Behind the blades of a 220 V fan, the mains wiring lies in a ring-shaped trough round the motor. This part closes it. Datum: the tops of the trough's walls; radii from the fan axis.

- Inner wall: 55 to 57.5 mm radius. Outer wall: 90.5 to 93 mm.
- A channel for leads runs from the trough up to a switch chamber whose wall is 182.7 mm above the axis. Its sides are two radial ribs, 7.5° either side of vertical, 2.3 mm thick at the top, level with the datum.
- Three bosses at 80 mm radius, at 65°, 185° and 305° from horizontal, 4 mm below the datum, for 3.5 × 13 mm screws.
- Leads and screw heads rise up to 4.5 mm above the datum.
- The motor's feet reach 53 mm radius, and the cover must pass over them.
- The hub turns 52 mm above the datum.
- No lead may touch the blades. Flame must not spread.
- 100,000 a year.

Leads stand up to 4.5 mm above the trough, so a flat lid would crush them. The cover is a shallow tray instead: its top lies 8 mm above the walls, and its skirt stands on them. That leaves 6.2 mm inside and 44 mm to the hub.

One piece covers both the ring and the channel. The ring's opening, 55.3 mm in radius, clears the motor's feet. A tongue reaches up along the channel, standing on its two ribs, and ends 0.5 mm short of the switch chamber's wall.

At the three bosses, wells lead down through the tray. The screws clamp the bottoms of the wells on the bosses, 4 mm below the skirt, and the heads sit sunk in them.

It is injection moulded in flame-retardant polypropylene, since it lies against mains leads. The walls are 1.8 mm with one degree of draft, and the mould parts at the skirt's edge with no slides.

The model, in CadQuery:

```python
"""Wiring cover. Shuts in the cord's end, the splice and the capacitor; its tongue roofs the leads on their way to the switch chamber.

Z runs along the fan axis toward the blades, Y up along the tongue. The brief's datum, the tops of the trough's walls, is at z = -64 (SPOKE_TOP).
"""

import cadquery as cq
from math import cos, radians, sin, tan

BACK = -82
SPOKE_T = 2.6
SPOKE_DEPTH = 18
BACK_SPOKES = 24
CUP_R = 93
THROUGH_R = 55
SPOKE_TOP = BACK + SPOKE_DEPTH
FENCE_Y = 183
BOSS_TOP = -68
LID_TOP, LID_T, LID_SCREW_R, LID_SCREW_ANGLE = -56, 1.8, 80, 65


def polar(r, angle):
    return r * cos(radians(angle)), r * sin(radians(angle))


def slope(height, angle):
    return height * tan(radians(angle))


LID_SCREWS = [polar(LID_SCREW_R, LID_SCREW_ANGLE + third) for third in range(0, 360, 120)]


def post(r, z0, z1, draft):
    """A round post of radius r at its tip z1, thicker toward its root z0."""
    return (
        cq.Workplane("XZ")
        .polyline([(0, z0), (r + slope(abs(z1 - z0), draft), z0), (r, z1), (0, z1)])
        .close()
        .revolve(360, (0, 0, 0), (0, 1, 0))
    )


def lid_body(wall):
    """The ring and tongue of the wiring cover as a solid, made smaller all round by wall."""
    flank = [(slope(y, 180 / BACK_SPOKES) + SPOKE_T / 2 - wall, y) for y in (THROUGH_R, FENCE_Y - 0.8 - wall)]
    tongue = (
        cq.Workplane("XY", origin=(0, 0, SPOKE_TOP - wall))
        .polyline(flank + [(-x, y) for x, y in reversed(flank)])
        .close()
        .extrude(LID_TOP - SPOKE_TOP, taper=1)
    )
    return (
        post(CUP_R - 0.1 - wall, SPOKE_TOP - wall, LID_TOP - wall, 1)
        .union(tongue)
        .cut(post(THROUGH_R + 0.3 + wall, LID_TOP, SPOKE_TOP - wall, 1))
    )


cover = lid_body(0).cut(lid_body(LID_T))
top = LID_TOP
places = cq.Workplane("XY").pushPoints(LID_SCREWS)

result = (
    cover
    .union(places.eachpoint(post(6, top - 1, BOSS_TOP, 1).val()))
    .cut(places.eachpoint(post(4, top + 1, BOSS_TOP + 2, 1).val()))
    .cut(places.eachpoint(post(2, top, BOSS_TOP - 1, 0).val()))
)
```
